The contact unit of our vacuum gauge is a stack of live brass plates with a pivoting switch arm between each pair. Design the spacer that holds two plates apart, insulates them at 380 V AC and carries the arms' pivots. The same part is used on two levels, so 40,000 a year.

Datum: the front of the lower plate, on the arms' axis, y up. The next plate's back is at 6.2 mm; plates are 0.8 mm thick. The lower arm's live steel shaft has a shoulder at 3.95 mm height, then a 1 mm pivot up to 5.0 mm. On the lower level the next shaft's 1 mm pivot starts at 6.3 mm and its shoulder sits level with the upper plate's front; on the upper level a hollow post stands there instead. Either way a 3.6 mm hole is free through the plate.

Two M2 screws clamp the stack at (0, -14) and (0, -25). Through the lower plate, round each screw, stands a 4 mm dowel, 2.2 mm proud. The upper plate has 4.1 mm holes there.

Arms sweep all but the bottom 90°, their counterweights have 9 mm radius, and a pin circles with its inner side at 11 mm.

The arms leave only the bottom 90° free, so the spacer is a column there with a disc reaching out over the axis. Glass-filled PBT keeps its size under the clamped screws, and the flame-retardant grade suits live parts.

The column is 11 mm wide and starts 10.4 mm below the axis, 1.4 mm clear of the counterweights. The disc is 19 mm across, 1.5 mm inside the pin's path. It is 2 mm thick with its underside at 4.2 mm, which gives the shaft 0.25 mm of end play.

The lower pivot runs in a blind 1.1 mm hole. The 0.85 mm floor left above it keeps plastic between two live pivots that would otherwise face each other across 1.3 mm of air. On top, a 3.4 mm boss carries the next pivot through the plate, clear of the metal; on the upper level it stands unused in the post.

Sockets below and 4 mm dowels above line up each level with the next, so the part stacks on itself. A pocket between the screws leaves side walls of 1.5 mm and avoids a thick lump that would sink. Draft is 1° on the column, pocket, sockets and dowels; the disc's rim, the boss and the pivots' bores are short and drawn straight. The 2.3 mm screw holes are drawn straight too, but they are 6.7 mm long and must get 0.5° a side; that narrows them to 2.18 mm at one end, which still passes an M2 screw.

The model, in build123d:

```python
"""Deck."""

from math import radians, tan
from build123d import *

UP = (Align.CENTER, Align.CENTER, Align.MIN)
DRAFT = 1
RUNNING = 0.04
STOREY = 7
DISC_D = 19
DISC_T = 2
SHEET_T = 0.8
ROOM = STOREY - SHEET_T - DISC_T
COLUMN_W, COLUMN_L, COLUMN_Y = 11, 17.4, -19.1
STACK_SCREWS, STACK_HOLE = [(0, -14), (0, -25)], 2.3
PILOT_D, PILOT_H, BEARING_BOSS, BEARING_D = 4, 3, 3.4, 1.1
POST_D = 3
TAB_W = 2.4
TAB_R = 11.2


def revolved(*points):
    """A round body from its half section: (r, z), or (r, z, corner radius)."""
    with BuildPart() as body:
        with BuildSketch(Plane.XZ) as half:
            Polygon(*[p[:2] for p in points], align=None)
            for r, z, corner in (p for p in points if len(p) == 3):
                fillet(half.vertices().sort_by_distance((r, z, 0))[0], corner)
        revolve(axis=Axis.Z)
    return body.part


def shaft_section(start, steps, bore=0):
    """The half section of a stepped shaft; each step is (diameter, z where it ends)."""
    starts = [start] + [z for _, z in steps]
    rim = [(d / 2, z) for (d, end), begin in zip(steps, starts) for z in (begin, end)]
    return [(bore / 2, start), *rim, (bore / 2, starts[-1])]


def stepped(start, steps, bore=0):
    return revolved(*shaft_section(start, steps, bore))


def keyhole():
    with BuildSketch() as outline:
        Circle(DISC_D / 2)
        RectangleRounded(COLUMN_W, COLUMN_L / 2 - COLUMN_Y, 2, align=(Align.CENTER, Align.MAX))
    return outline.sketch


def pilot(d=PILOT_D, h=PILOT_H):
    """A tapered dowel round a stack screw. It passes a plate and locates the deck above."""
    return revolved((0, 0), (d / 2, 0), (d / 2 - h * tan(radians(DRAFT)), h), (0, h))


def bearing_boss():
    """A staff's rear bearing. It stands through the live plate, so that no current passes the pivot."""
    return stepped(0, [(BEARING_BOSS, SHEET_T)], bore=BEARING_D)


top = False  # True makes another part, the deck at the top of the stack

with BuildPart() as deck:
    with BuildSketch(Plane.XY.offset(ROOM)):
        add(keyhole())
    extrude(amount=DISC_T)
    with BuildSketch(Plane.XY.offset(ROOM)):
        with Locations((0, COLUMN_Y)):
            RectangleRounded(COLUMN_W, COLUMN_L, 2)
    extrude(amount=-ROOM, taper=DRAFT)
    with BuildSketch():  # cored out
        with Locations((0, sum(y for _, y in STACK_SCREWS) / 2)):
            RectangleRounded(COLUMN_W - 3, 4.2, 0.8)
    extrude(amount=ROOM, taper=DRAFT, mode=Mode.SUBTRACT)
    with Locations([(*p, -SHEET_T) for p in STACK_SCREWS]):
        add(pilot(PILOT_D + RUNNING, PILOT_H + 0.3), mode=Mode.SUBTRACT)
    with Locations((0, 0, ROOM)):
        if top:
            Hole(POST_D / 2 + 0.1)
            Box(TAB_W + 0.3, TAB_R + 0.15, STOREY, align=(Align.CENTER, Align.MAX, Align.MAX), mode=Mode.SUBTRACT)  # keyway for a washer's tab, on that other part only
        else:
            Cylinder(BEARING_D / 2, 1.15, align=UP, mode=Mode.SUBTRACT)  # blind front bearing of the staff below
            with Locations((0, 0, DISC_T)):
                add(bearing_boss())
                with Locations(STACK_SCREWS):
                    add(pilot())
    with Locations(STACK_SCREWS):
        Hole(STACK_HOLE / 2)

result = deck.part
```
